Grease must cross from a carriage to a guide block beneath it, under a turning screw. Count x from the mid-plane, z from the base and y from the carriage's feed hole. That hole is 2.05 mm wide and 5 mm deep; its mouth is at x 12.35, z 24, and it slants upward to the middle at 36° from vertical. The block's oil hole, 2 mm wide and 5 mm deep, opens at x 0, y 4.65, z 15.5 and runs along y; it goes in through the block's rubber end seal, which gives a little and closes round what is pushed in. The block is pushed on along y at assembly, and its length may vary slightly. Keep clear of the 12 mm screw at z 26, the rail's top at z 13 and the tunnel wall at x 17. Pressure is a few bar. Each axis has two such ways, so 2,000 a year.

Both holes are about 2 mm wide and point in different directions, which suits a bent capillary tube. Brass C260, 2 mm outside with a 0.25 mm wall, bends easily and leaves a 1.5 mm way for the grease.

One end goes 5 mm into the slanted hole, where it is bonded. Outside, a bend of 126° brings the tube back under the screw at z 15.5, and a bend of 90° turns it toward the block. Both have a 4 mm radius, twice the tube's diameter, so one bending tool serves.

The straight nozzle is 4 mm long and ends at y 8, about 3.3 mm inside the oil hole. That leaves about 1.6 mm before the hole's end, so a slightly longer or shorter block still fits. The crossing run clears the rail by 1.5 mm and the screw by 3.5 mm; the outer bend stays 1.3 mm from the tunnel wall.

The model, in build123d:

```python
"""Grease tube. Leads from the carriage, under the screw, 3 deep into a runner block's oil hole, so that small differences in the block's length do not matter. y = 0 is the feed hole."""

import math
from build123d import *

RAIL_Z = 5
RUNNER_H = 13
RUNNER_TOP = RAIL_Z + RUNNER_H
OIL_D = 2
OIL_Z = RUNNER_TOP - 2.5
WAIST_Z = 24
DUCT_Z = 41
FEED_ANGLE = 36
TUBE_WALL = 0.25
TUBE_R = 4
TUBE_IN = 5
NOZZLE_L = 4
FEED_L = (DUCT_Z - WAIST_Z) / math.cos(math.radians(FEED_ANGLE))
FEED_WAYS = [Vector(0, 0, -1).rotate(Axis.Y, -end * FEED_ANGLE) for end in (-1, 1)]
TUBE_MOUTH = Vector(0, 0, DUCT_Z) + FEED_WAYS[1] * FEED_L
TUBE_OUT = (WAIST_Z - OIL_Z - TUBE_R * (1 + math.sin(math.radians(FEED_ANGLE)))) / math.cos(math.radians(FEED_ANGLE))
TUBE_START, TUBE_KNEE = TUBE_MOUTH - FEED_WAYS[1] * TUBE_IN, TUBE_MOUTH + FEED_WAYS[1] * TUBE_OUT
TUBE_RUN = TUBE_KNEE.X - TUBE_R * math.cos(math.radians(FEED_ANGLE)) - TUBE_R

with BuildPart() as tube:
    with BuildLine() as path:
        down = Line(TUBE_START, TUBE_KNEE)
        knee = TangentArc(down @ 1, (TUBE_R + TUBE_RUN, 0, OIL_Z), tangent=down % 1)
        across = Line(knee @ 1, (TUBE_R, 0, OIL_Z))
        elbow = TangentArc(across @ 1, (0, TUBE_R, OIL_Z), tangent=across % 1)
        Line(elbow @ 1, (0, TUBE_R + NOZZLE_L, OIL_Z))
    with BuildSketch(Plane(origin=TUBE_START, z_dir=FEED_WAYS[1])):
        Circle(OIL_D / 2)
        Circle(OIL_D / 2 - TUBE_WALL, mode=Mode.SUBTRACT)
    sweep(path=path.line)

result = tube.part
```
